One of two geared jaws that pick up 20 to 25 mm wooden cubes with a desktop robot arm. Datum: this jaw's pivot, with x along the shut finger and y towards the other jaw.

- Pivot: an M3 screw on which the jaw turns, in a gap 3.2 mm high between two flat plates.
- Other jaw: pivot at (0, 18), 12 teeth to the full circle, module 1.5, pressure angle 25°. When shut, one of its teeth points straight at this pivot. The jaws turn equally and oppositely, from shut to 60° open. The drive can run on to 6° past shut, to take up play and pinch.
- The gripping faces meet at y = 9, centred 28 mm ahead.
- Drive: a lever below is fixed by an M3 screw at (14.5, 0), which must hold in this jaw.
- The drive gives the pair up to 0.18 N m in lasting use, half of it through the teeth.

Quantity 2,000 a year, see-through.

Teeth and finger in one flat piece need no joint between them, and a laser cuts both from 3 mm clear acrylic. The gap leaves 0.1 mm of play on each side.

The root has a pitch radius of 9 mm. Since the other jaw shows a tooth at the mesh when shut, this one must show a gap, so its teeth start 45° from the finger. Ten are cut, and the finger takes the place of the other two. Backlash is 0.3 mm. The teeth pass 0.09 / 0.009 = 10 N. If one tooth takes it at the tip, its root sees about 14 MPa.

The finger is 7 mm wide, then cranks inwards to a face from 24 to 32 mm on the centre line. It thins to 0.8 mm at the tip, to slip beside a cube.

The pivot hole is 3.2 mm, for running. The lever's screw forms its thread in a 2.6 mm hole.

CAD program (FreeCAD, mm):

```python
"""Right jaw."""

import math
import FreeCAD as App
import Part
from FreeCAD import Vector

SHEET = 3                      # order it sorted to 0.1: the 3.2 mm gap allows no more
CLEAR_D = 3.2                  # an M3 screw runs in this hole
PILOT_D = 2.6                  # an M3 screw forms its thread in this hole
JAW_MODULE, JAW_TEETH, JAW_PRESSURE_ANGLE, JAW_BACKLASH = 1.5, 12, 25, 0.3
JAW_PITCH_R = JAW_MODULE * JAW_TEETH / 2
JAW_PIN = 14.5
JAW_W, JAW_KNEE, JAW_HEEL, JAW_FACE, JAW_TIP = 7, 18, 20, 24, 32


def polar(start, length, angle):
    return start + Vector(length * math.cos(math.radians(angle)), length * math.sin(math.radians(angle)), 0)


def holes(diameter, *places):
    return [Part.makeCylinder(diameter / 2, SHEET + 2, Vector(x, y, -1)) for x, y in places]


def tooth_flank(radius):
    """Half the angle that an involute tooth takes up at this radius."""
    base = JAW_PITCH_R * math.cos(math.radians(JAW_PRESSURE_ANGLE))
    involute = lambda r: math.tan(a := math.acos(min(base / r, 1))) - a
    return math.degrees((math.pi * JAW_MODULE - JAW_BACKLASH) / (4 * JAW_PITCH_R) + involute(JAW_PITCH_R) - involute(radius))


inward = 1
first_tooth = 1.5 * 360 / JAW_TEETH
pin = True

root, base, tip = JAW_PITCH_R - 1.25 * JAW_MODULE, JAW_PITCH_R * math.cos(math.radians(JAW_PRESSURE_ANGLE)), JAW_PITCH_R + JAW_MODULE
finger = [(0, -JAW_W / 2), (JAW_HEEL, -JAW_W / 2), (JAW_TIP, JAW_PITCH_R - 0.8), (JAW_TIP, JAW_PITCH_R), (JAW_FACE, JAW_PITCH_R), (JAW_KNEE, JAW_W / 2), (0, JAW_W / 2)]

flank = [polar(Vector(0, 0, 0), r, tooth_flank(r)) for r in (root - 1, base, JAW_PITCH_R, tip)]
mirrored = [Vector(p.x, -p.y, 0) for p in flank]
outline = Part.Wire([
    Part.LineSegment(mirrored[0], mirrored[1]).toShape(),
    Part.Arc(*mirrored[1:]).toShape(),
    Part.LineSegment(mirrored[3], flank[3]).toShape(),
    Part.Arc(flank[3], flank[2], flank[1]).toShape(),
    Part.LineSegment(flank[1], flank[0]).toShape(),
    Part.LineSegment(flank[0], mirrored[0]).toShape(),
])
tooth = Part.Face(outline).extrude(Vector(0, 0, SHEET))

points = [Vector(x, inward * y, 0) for x, y in finger]
arm = Part.Face(Part.makePolygon(points + points[:1])).extrude(Vector(0, 0, SHEET))
count = round((360 - 2 * first_tooth) * JAW_TEETH / 360) + 1
teeth = [tooth.rotated(Vector(0, 0, 0), Vector(0, 0, 1), first_tooth + i * 360 / JAW_TEETH) for i in range(count)]
part = Part.makeCylinder(root, SHEET).multiFuse([arm] + teeth).removeSplitter()

cutters = holes(CLEAR_D, (0, 0))
if pin:
    cutters += holes(PILOT_D, (JAW_PIN, 0))
part = part.cut(cutters)

result = part
Part.show(result)
```
